- Purpose: carry a rotary encoder over a pivot, in line with it. The encoder must come back to the same place after removal.
- Datum: the pivot's axis, and the flat seat beside it as height 0.
- Seat: 60 mm wide, reaching to x = -78. It has M4 threads at x = -62, y = ±10, and 4 mm dowels that stand up 2 mm at (-44, 22) and (-72, -22).
- Encoder: 50 mm across, 80 g, with a pilot 20 mm across and 2 mm long, and three M3 threads on a 40 mm circle. Its 6 mm shaft reaches 10 mm below the mounting face.
- Coupling: 14 mm across, from height 15 to 33. Its upper 9 mm take the encoder's shaft. It allows 0.2 mm of offset.
- A plate with a 16 mm radius round the pivot swings at heights 5 to 10 and reaches out toward +x.
- Indoors; three a year.

The swinging plate leaves only the -x side for a support, so the bracket is a Z: foot, upright web, and a top that reaches over the pivot. The web's inner face stands at x = -32, which leaves 16 mm to the plate's rounded end.

The underside of the top is at 34 mm, 1 mm above the coupling. With 2 mm sheet the encoder's face lies at 36 mm, its pilot fills the hole exactly, and its shaft enters the coupling by 7 mm. I use 5052-H32, which bends round a 2 mm inside radius without cracking.

Bending alone can't place the pilot within 0.2 mm. So the pilot hole and the dowel hole are reamed in one jig after bending. The second dowel has a slot 1 mm longer than its width that points at the first. It stops rotation without fighting over the spacing. Two M4 screws only clamp.

The part in build123d (millimetres):

```python
"""Encoder bracket."""

from math import atan2, cos, degrees, radians, sin
from build123d import *

LEAD_IN = 0.3
CLEAR = {3: 3.4, 4: 4.5, 6: 6.6, 8: 9}
SLIP = 0.02
CORNER = 2
DOWEL_D = 4
DOWEL_SLOT = 1  # the foot's second dowel lies in a slot that is so much longer than wide, and points at the first
ENCODER_PCD = 40
ENCODER_PILOT = 20
BRACKET_W, LINK_BRACKET_W, BRACKET_T, BRACKET_R, BRACKET_RISE, LINK_BRACKET_RISE = 60, 50, 2, 2, 34, 19
BRACKET_HALF, BRACKET_FOOT, FOOT_SCREW, FOOT_SPACING = 32, 78, 62, 20
FOOT_DOWELS = [(-44, 22), (-72, -22)]
LINK_FOOT_DOWELS = [(-55, 11.5), (-73, -11.5)]
UP = (Align.CENTER, Align.CENTER, Align.MIN)


def heading(a, b):
    return degrees(atan2(b[1] - a[1], b[0] - a[0]))


def revolved(outline):
    """A turned body from its (radius, z) outline."""
    with BuildPart() as body:
        with BuildSketch(Plane.XZ):
            Polygon(*outline, align=None)
        revolve(axis=Axis.Z)
    return body.part


def reamed(d, length):
    """The room of a through bore from z = 0, with a lead-in at both mouths."""
    r = d / 2
    return revolved([(0, 0), (r + LEAD_IN, 0), (r, LEAD_IN), (r, length - LEAD_IN), (r + LEAD_IN, length), (0, length)])


def dowel_slot(first, second, width):
    with BuildSketch() as slot:
        with Locations(second):
            SlotCenterToCenter(DOWEL_SLOT, width, rotation=heading(first, second))
    return slot.sketch


FOOT_HOLES = [(-FOOT_SCREW, s * FOOT_SPACING / 2) for s in (-1, 1)]


def bracket(width, rise, dowels):
    """A Z of sheet: its foot lies on z = 0 behind the pivot, its top carries the encoder."""
    web = -BRACKET_HALF
    with BuildPart() as part:
        with BuildSketch(Plane.XZ) as side:
            Polygon((-BRACKET_FOOT, 0), (web, 0), (web, rise), (BRACKET_HALF, rise), (BRACKET_HALF, rise + BRACKET_T),
                    (web - BRACKET_T, rise + BRACKET_T), (web - BRACKET_T, BRACKET_T), (-BRACKET_FOOT, BRACKET_T), align=None)
            for corner, radius in (((web, rise), BRACKET_R), ((web - BRACKET_T, BRACKET_T), BRACKET_R),
                                   ((web, 0), BRACKET_R + BRACKET_T), ((web - BRACKET_T, rise + BRACKET_T), BRACKET_R + BRACKET_T)):
                fillet(side.vertices().sort_by_distance(corner)[0], radius)
        extrude(amount=width / 2, both=True)
        fillet(part.edges().filter_by(Axis.Z).filter_by(lambda e: e.length < 2 * BRACKET_T), CORNER)
        for d, centres in ((CLEAR[3], ENCODER_SCREWS), (CLEAR[4], FOOT_HOLES)):
            with Locations(*centres):
                Cylinder(d / 2, 2 * rise, align=UP, mode=Mode.SUBTRACT)
        for d, centre in ((ENCODER_PILOT, (0, 0, rise)), (DOWEL_D, dowels[0])):
            with Locations(centre):
                add(reamed(d + SLIP, BRACKET_T), mode=Mode.SUBTRACT)
        extrude(dowel_slot(*dowels, DOWEL_D + SLIP), amount=BRACKET_T, mode=Mode.SUBTRACT)
    return part.part


ENCODER_SCREWS = [(ENCODER_PCD / 2 * cos(radians(a)), ENCODER_PCD / 2 * sin(radians(a))) for a in (0, 120, 240)]
BRACKETS = {"Encoder bracket": (BRACKET_W, BRACKET_RISE, FOOT_DOWELS), "Link bracket": (LINK_BRACKET_W, LINK_BRACKET_RISE, LINK_FOOT_DOWELS)}

result = bracket(*BRACKETS['Encoder bracket'])
```
